At the top of a milling machine's vertical slide, this part joins a 94 mm wide, 10 mm thick carriage plate behind it to two 10 mm guide shafts, the lead screw's thrust bearings and the motor's support. From the screw's axis at the underside, the shafts (M5 in their ends) stand at ±34 mm, the carriage plate's top edge is centred 18 mm back with M4 threads at ±33 mm and 4 mm dowels at ±19 mm, and an M8 limit switch goes 40 mm left and 9 mm back; on top, a pair of 22 x 7 mm bearings has its upper ring held by a cap with M3 screws on a 24 mm square, and the motor's M5 screws come down on a 47.14 mm square. Thrust reaches 300 N, the slide stops against the underside, the spindle passes 33 mm in front of the axis and a cable tray 33 mm behind, and 200 are made a year.

Spindle and tray leave 66 mm of depth, and the motor's support needs about 56. The plate is therefore 94 x 56 x 10 mm, milled from 6061, with 5 mm free at front and back.

The lower bearing sits 6.8 mm deep in the top face. Being 7 mm wide it stands 0.2 mm proud, so the cap clamps the bearings and not the plate. A 3.2 mm shoulder below it takes the downward thrust.

Each shaft has a 5 mm deep seat from below, and its screw head is sunk 2.8 mm from above, because the limit switch's nut overlaps the left one. That leaves a web of 2.2 mm under the head.

Two dowels set the plate's place on the carriage plate, so the shafts stay parallel after it has been off; the M4 screws only clamp. Where it leaves the carriage plate, 300 N x 13 mm over 94 x 10²/6 mm³ is 2.5 MPa.

CAD program (build123d, mm):

```python
"""Top plate."""

from build123d import *

PLATE = 12
SCREW_D = 10
MOTOR_PITCH = 47.14
BEARING_D = 22
BEARING_W = 7
BEARING_SHOULDER = 19
BEARING_NIP, WAVE_HEIGHT = 0.2, 1.2  # the pair stands proud for its cap; the wave washer is for the bottom plate, at the screw's other end
RETAINER_PITCH = 24
SHAFT_SEAT = 5
LEAD_IN = 0.5
BUSH_16 = dict(shaft=16, height=19, width=50, length=44, top=38.5, wing=32.5, bush=28, holes=(36, 34))
X_AXIS_Y = 128
HEAD_Y = 86
HEAD_W = 94
HEAD_D = 56
HEAD_T = 10
HEAD_R = 2
Z_SHAFT_D, Z_SHAFT_X = 10, 34
Z_SHAFT_SINK = (10, 2.8)
DOWEL_D = 4
DOWEL_X = 19
EDGE_SCREW_X, Z_SWITCH_AT = 33, (-40, 9)
CARRIAGE_Y = X_AXIS_Y - BUSH_16["height"]
EDGE_SCREW_Y = CARRIAGE_Y - HEAD_T / 2 - HEAD_Y
CLEAR = {3: 3.4, 4: 4.5, 5: 5.5}
COUNTERBORE = {4: (8, 4.5), 5: (9.5, 5.5)}
SIDES = (1, -1)
BELOW = (Align.CENTER, Align.CENTER, Align.MAX)


def at(point, z_dir, x_dir=None):
    """A place on a face, with z pointing out of it."""
    return Plane(origin=point, x_dir=x_dir, z_dir=z_dir).location


def corners(place, across, along=None):
    """The four places of a rectangular pattern."""
    return [place * Pos(i * across / 2, k * (along or across) / 2) for i in (-1, 1) for k in (-1, 1)]


def drill(places, d, depth):
    with Locations(*places):
        Cylinder(d / 2, depth, align=BELOW, mode=Mode.SUBTRACT)


def counterbore(places, d, depth):
    drill(places, CLEAR[d], depth)
    drill(places, *COUNTERBORE[d])


def seat(places, d, depth):
    """A fitting bore with its lead-in."""
    drill(places, d, depth)
    with Locations(*places):
        Cone(d / 2, d / 2 + LEAD_IN, LEAD_IN, align=BELOW, mode=Mode.SUBTRACT)


def floating_end(inside, thickness):
    """For the bottom plate only, not cut here: the seat of the bearing at the screw's other end, and of its wave washer."""
    seat([inside], BEARING_D, BEARING_W + WAVE_HEIGHT)
    drill([inside], SCREW_D, thickness)


def shaft_ends(places, d):
    seat(places, d, SHAFT_SEAT)
    drill(places, CLEAR[5], PLATE)


top = True

out = 1 if top else -1
inward, outward = (0, 0, -out), (0, 0, out)
with BuildPart() as plate:
    with BuildSketch():
        RectangleRounded(HEAD_W, HEAD_D, HEAD_R)
    extrude(amount=out * HEAD_T)
    shaft_ends([at((k * Z_SHAFT_X, 0, 0), inward) for k in SIDES], Z_SHAFT_D)
    drill([at((k * Z_SHAFT_X, 0, out * HEAD_T), outward) for k in SIDES], *Z_SHAFT_SINK)
    seat([at((k * DOWEL_X, EDGE_SCREW_Y, 0), inward) for k in SIDES], DOWEL_D, HEAD_T)
    counterbore([at((k * EDGE_SCREW_X, EDGE_SCREW_Y, out * HEAD_T), outward) for k in SIDES], 4, HEAD_T)
    if top:
        face = Pos(0, 0, HEAD_T)
        seat([face], BEARING_D, BEARING_W - BEARING_NIP)
        drill([face], BEARING_SHOULDER, HEAD_T)
        drill(corners(face, RETAINER_PITCH), 3, HEAD_T)
        drill(corners(face, MOTOR_PITCH), 5, HEAD_T)
        drill([face * Pos(*Z_SWITCH_AT)], 8, HEAD_T)
    else:
        floating_end(Pos(), HEAD_T)

result = plate.part
```
